Two of these fix a hydraulic cylinder to a vehicle's firewall, so 100,000 are needed a year. Measured from the cylinder's flange face, each enters an M8 tapped hole 11 mm deep in cast aluminium on one side, and on the other passes 8 to 28 mm of sheet and bracket to an M8 nut 6.8 mm high. The nut is tightened to 18 Nm from the cabin, working load adds up to 800 N, and the part must stay in the flange when the nut is undone.

Tightening sets the load: 18 Nm / (0.2 × 8 mm) is about 11 kN, or 307 MPa on the M8 stress area of 36.6 mm². Class 8.8 has a proof stress of 580 MPa at this size, so I use boron steel 23MnB4, hardened and zinc plated.

At 100,000 a year the blank is cold formed from wire and both threads are rolled, which wastes no metal.

The inner end is 10.5 mm long, nearly the whole depth of the tapped hole, because aluminium threads need the length. The outer end is 40 mm: 28 mm of bracket and the nut take 34.8 mm, and the rest lets the nut start easily. Between the threads, 4 mm stays plain. It jams at the mouth of the hole, and with thread lock it keeps the stud in place when the nut comes off. Both ends have a 0.7 mm chamfer.

CAD program (FreeCAD, mm):

```python
"""Stud. Threaded from both ends; the short plain shank between them jams in the flange."""

import FreeCAD as App
import Part
from FreeCAD import Vector

M8 = 8
STUD_OUT = 40
STUD_CHAMFER = 0.7
STUD_IN = 10.5

stud = Part.makeCylinder(M8 / 2, STUD_OUT + STUD_IN, Vector(0, 0, -STUD_OUT))
end_edges = [
    e for e in stud.Edges
    if isinstance(e.Curve, Part.Circle)
]
result = stud.makeChamfer(STUD_CHAMFER, end_edges)

Part.show(result)
```
